The rotor booms of a cargo drone come off for transport. Each hollow strut ends in this fitting, which is pinned to a lug on the hull.

Datum: the strut's end face and axis; x toward the hull, sloping down at 26°, z up and square to it, in mm.
- The strut is 96 x 132 outside. Its mouth is milled to 87.6 x 122.2 with 13.2 mm corners, 60 deep.
- The lug is 48 thick, with eyes of 22 mm radius at (100, -36) and 15 mm at (42, 43). The boom is lowered onto it from above.
- Pins: shoulder screws of 16 mm (M12 thread, 18 long) and 12 mm (M10, 16 long), both with 70 mm shoulders and a locking patch on the thread.
- Eight cables pass in a grommet for a 38 mm hole, 4 mm above the axis.
- Full thrust: 2,640 N upward, 526 mm outboard of the larger pin.
- Outdoors; 120 a year.

The thrust makes 1,390 N·m about the larger pin, and the pins are 98 mm apart, so the smaller one carries 14 kN. That calls for strong metal round the holes: the fitting is milled from 7075. The program leaves it bare; for outdoor use it should be anodised.

Two cheeks, 23.5 mm thick, stand either side of a 49 mm slot that is open at top and bottom, so that the boom can be lowered on. Each pin's head sinks 10 mm into one cheek, and its thread holds in the other. There the shoulder bears over 7.5 mm: 7.1 kN / (12 x 7.5) = 79 MPa, well within 7075.

Toward the strut, a hollow spigot 58 mm long is bonded into the mouth, with 0.2 mm for adhesive all round and four M5 screws. Its side walls are 7.6 mm. An 18 mm collar joins spigot and cheeks, and holds the grommet.

CAD program (CadQuery, mm):

```python
"""Strut fitting."""

from math import cos, radians, sin
import cadquery as cq

BOOM_W = 96
BOOM_H = 132
STRUT_WALL = 4
FITTING_R, FITTING_COLLAR, FITTING_SPIGOT, FITTING_NOSE = 12, 18, 58, 30
MAIN_PIN, LOCK_PIN, WAY_D, WAY_Z = (100, -36), (42, 43), 38, 4
PINS, PIN_SHOULDER, PIN_SEAT = ((16, 12, 18, 24, 11), (12, 10, 16, 18, 9)), 70, 10  # ISO 7379: shoulder, thread and its length, head and its height
FITTING_SCREWS = ((-30, 28), (-30, -28))
LUG_W = 48


def drilled(part, places, d, depth, above=1.0):
    """The part with a hole at each place, along its -z."""
    for place in places:
        part = part.cut(cq.Workplane(place).workplane(offset=-depth).circle(d / 2).extrude(depth + above))
    return part


def fitting_screws():
    return [cq.Plane((x, side * BOOM_W / 2, z), (1, 0, 0), (0, side, 0)) for side in (1, -1) for x, z in FITTING_SCREWS]


def fitting_spigot():
    """Width, height and corner of the spigot, and of the pocket in it."""
    width, height = BOOM_W - 2 * STRUT_WALL, BOOM_H - 2 * STRUT_WALL
    return (width - 0.8, height - 2.2, 13), (width - 16, height - 14, 12)


def rounded_bar(length, width, height, corner):
    return cq.Workplane("XY").box(length, width, height, centered=(False, True, True)).edges("|X").fillet(corner)


def fitting_slot():
    return (
        cq.Workplane("XY")
        .box(200, LUG_W + 1, 2 * BOOM_H)
        .edges("|Z")
        .fillet(8.5)
        .translate((FITTING_COLLAR + 100, 0, 0))
    )


def fitting_outline():
    """The cheeks from the side: x along the strut, y up."""

    def on_arc(centre, r, angle):
        return centre[0] + r * cos(radians(angle)), centre[1] + r * sin(radians(angle))

    lock_r = BOOM_H / 2 - LOCK_PIN[1]
    return (
        cq.Workplane("XZ")
        .moveTo(LOCK_PIN[0], BOOM_H / 2)
        .lineTo(0, BOOM_H / 2)
        .lineTo(0, -BOOM_H / 2)
        .lineTo(MAIN_PIN[0], -BOOM_H / 2)
        .threePointArc(on_arc(MAIN_PIN, FITTING_NOSE, -25), on_arc(MAIN_PIN, FITTING_NOSE, 40))
        .lineTo(*on_arc(LOCK_PIN, lock_r, 40))
        .threePointArc(on_arc(LOCK_PIN, lock_r, 65), (LOCK_PIN[0], BOOM_H / 2))
        .close()
    )


def pin_places():
    """Where the heads of the main pin and of the lock pin bear, in the fitting."""
    return [cq.Plane((x, side * (BOOM_W / 2 - PIN_SEAT), z), (1, 0, 0), (0, side, 0)) for (x, z), side in ((MAIN_PIN, -1), (LOCK_PIN, 1))]


def make_strut_fitting():
    outer, pocket = fitting_spigot()
    # the spigot, bonded and screwed into the strut
    spigot = (
        rounded_bar(FITTING_SPIGOT, *outer)
        .faces("<X")
        .edges()
        .chamfer(0.8)
        .cut(rounded_bar(FITTING_SPIGOT, *pocket))
        .translate((-FITTING_SPIGOT, 0, 0))
    )
    part = (
        rounded_bar(MAIN_PIN[0] + FITTING_NOSE + 1, BOOM_W, BOOM_H, FITTING_R)
        .intersect(fitting_outline().extrude(BOOM_W, both=True))
        .cut(fitting_slot())
        .union(spigot)
    )
    part = drilled(part, [cq.Plane((0, 0, WAY_Z), (0, 1, 0), (-1, 0, 0))], WAY_D, FITTING_COLLAR + 10)
    for place, (d, screw, _, head, _) in zip(pin_places(), PINS):
        part = drilled(part, [place], screw, BOOM_W)
        part = drilled(part, [place], d + 0.1, PIN_SHOULDER)
        part = drilled(part, [place], head + 1, 0, above=20)
    return drilled(part, fitting_screws(), 5, 14)


result = make_strut_fitting()
```
